The base joint of a robot arm has a ring-shaped holding brake of 4 N m and 0.44 kg, and this part carries it inside the dry, closed base. Measured from the joint's vertical axis, x to the right and y forward, the casting offers three downward-facing seats in one plane, with M5 threads at (78, −14), (56, 56) and (0, 78); the brake hangs below them, 92 mm across, with three 4.5 mm holes on an 82 mm circle, the first at +y, and screws that come from below. A hub 53 mm across turns through the middle, a pulley turns 2.5 mm above the seats, and a motor's mounting keeps everything behind y = −48 occupied; 1,000 are needed a year.

All three seats lie on one side of the axis, so the part is a flat plate that reaches out from them over the brake. The load is small: 4 N m on three screws at 41 mm radius is 4 / (3 × 0.041) = 33 N each.

I laser-cut it from 4 mm S235 and zinc it. The thickness comes from the threads: the brake's screws arrive from below, and nuts would have to be held blind above the plate, so the plate itself is tapped M4, one diameter deep.

The outline is a taut band round a 92 mm disc and three 13 mm ears. Its rear edge is at y = −46, 2 mm short of the motor's space. The 56 mm bore leaves 1.5 mm all round the turning hub. The ears have plain 5.5 mm holes for M5.

CAD program (build123d, mm):

```python
"""Brake plate."""

import math
from typing import NamedTuple
from build123d import *

PITCH = {3: 0.5, 4: 0.7, 5: 0.8, 6: 1, 8: 1.25, 10: 1, 16: 1.5}  # M10 and M16 are fine threads of fittings
CLEARANCE = {3: 3.4, 4: 4.5, 5: 5.5, 6: 6.6, 8: 9, 12: 13.5}
BRAKE_EARS, BRAKE_PLATE_T = [(78, -14), (56, 56), (0, 78)], 4  # the plate's ears, at the casting's three seats, and its thickness
BRAKE_D = 92
BRAKE_BORE = 54
BRAKE_PCD = 82
EAR_D = 13


def top(z, x=0, y=0):
    return Plane((x, y, z))


def moved(plane, u=0, v=0, w=0):
    return Plane(plane.from_local_coords((u, v, w)), plane.x_dir, plane.z_dir)


def polar(r, angle, u=0, v=0):
    return u + r * math.cos(math.radians(angle)), v + r * math.sin(math.radians(angle))


def ring(pcd, count, start=0):
    return [polar(pcd / 2, start + 360 * k / count) for k in range(count)]


def band_arcs(circles, inset=0):
    """A taut band round circles (u, v, radius), counter-clockwise: each arc as its centre, radius and two angles."""
    leaves = [math.degrees(math.atan2(v2 - v, u2 - u) - math.acos((r - r2) / math.hypot(u2 - u, v2 - v))) for (u, v, r), (u2, v2, r2) in zip(circles, circles[1:] + circles[:1])]
    return [(u, v, r - inset, leaves[k - 1], leaves[k - 1] + (leaves[k] - leaves[k - 1]) % 360) for k, (u, v, r) in enumerate(circles)]


def band(plane, circles, inset=0):
    arcs = [[plane.from_local_coords((*polar(r, t, u, v), 0)) for t in (a, (a + b) / 2, b)] for u, v, r, a, b in band_arcs(circles, inset)]
    return Face(Wire([edge for arc, after in zip(arcs, arcs[1:] + arcs[:1]) for edge in (Edge.make_three_point_arc(*arc), Edge.make_line(arc[2], after[0]))]))


def outline(plane, points):
    return Face(Wire.make_polygon([plane.from_local_coords((u, v, 0)) for u, v in points]))


def slab(plane, circles, z0, z1, inset=0, mode=Mode.ADD):
    extrude(band(plane.offset(z0), circles, inset), amount=z1 - z0, dir=plane.z_dir, mode=mode)


def rods(plane, points, d, z0, z1, mode=Mode.ADD, taper=0):
    """Round bosses or holes along the plane's z; d holds at z1, and a taper widens them toward z0."""
    starts = [moved(plane, u, v, z0) for u, v in points]
    add([Solid.make_cone(d / 2 + taper * (z1 - z0), d / 2, z1 - z0, p) if taper else Solid.make_cylinder(d / 2, z1 - z0, p) for p in starts], mode=mode)


def rod(plane, d, z0, z1, mode=Mode.ADD, taper=0):
    rods(plane, [(0, 0)], d, z0, z1, mode, taper)


def revolved(plane, points):
    """A profile (radius, z), turned about the plane's z."""
    return Solid.revolve(outline(Plane(plane.origin, plane.x_dir, -plane.y_dir), points), 360, Axis(plane.origin, plane.z_dir))


class Holes(NamedTuple):
    name: str
    plane: Plane
    at: list
    d: float
    depth: float
    kind: str = "drill"  # or "tap", "ream", "spot" (flat-bottomed), "sink" (countersink)
    rise: float = 0  # metal above the plane
    through: bool = False

    def tools(self):
        r, end = self.d / 2, -self.depth
        if self.kind in ("tap", "ream") and not self.through:
            core, deeper = (r - PITCH[self.d] / 2, 3 * PITCH[self.d]) if self.kind == "tap" else (r - 0.1, 1)
            wall = [(r, self.rise), (r, end), (core, end), (core, end - deeper), (0, end - deeper)]
        else:
            wall = [(r, 0), (0, -r)] if self.kind == "sink" else [(r, self.rise), (r, end - self.through), (0, end - self.through)]
        tool = revolved(Plane.XY, [(0, self.rise), *wall])
        return [tool.moved(moved(self.plane, u, v).location) for u, v in self.at]


def machine(*features):
    add([tool for feature in features for tool in feature.tools()], mode=Mode.SUBTRACT)


BRAKE_THREADS = Holes("brake screws", top(BRAKE_PLATE_T), ring(BRAKE_PCD, 3, 90), 4, BRAKE_PLATE_T, "tap", through=True)

with BuildPart() as plate:
    slab(Plane.XY, [(0, 0, BRAKE_D / 2), *[(x, y, EAR_D / 2) for x, y in BRAKE_EARS]], 0, BRAKE_PLATE_T)
    rod(Plane.XY, BRAKE_BORE + 2, 0, BRAKE_PLATE_T, Mode.SUBTRACT)
    rods(Plane.XY, BRAKE_EARS, CLEARANCE[5], 0, BRAKE_PLATE_T, Mode.SUBTRACT)
    machine(BRAKE_THREADS)

result = plate.part
```
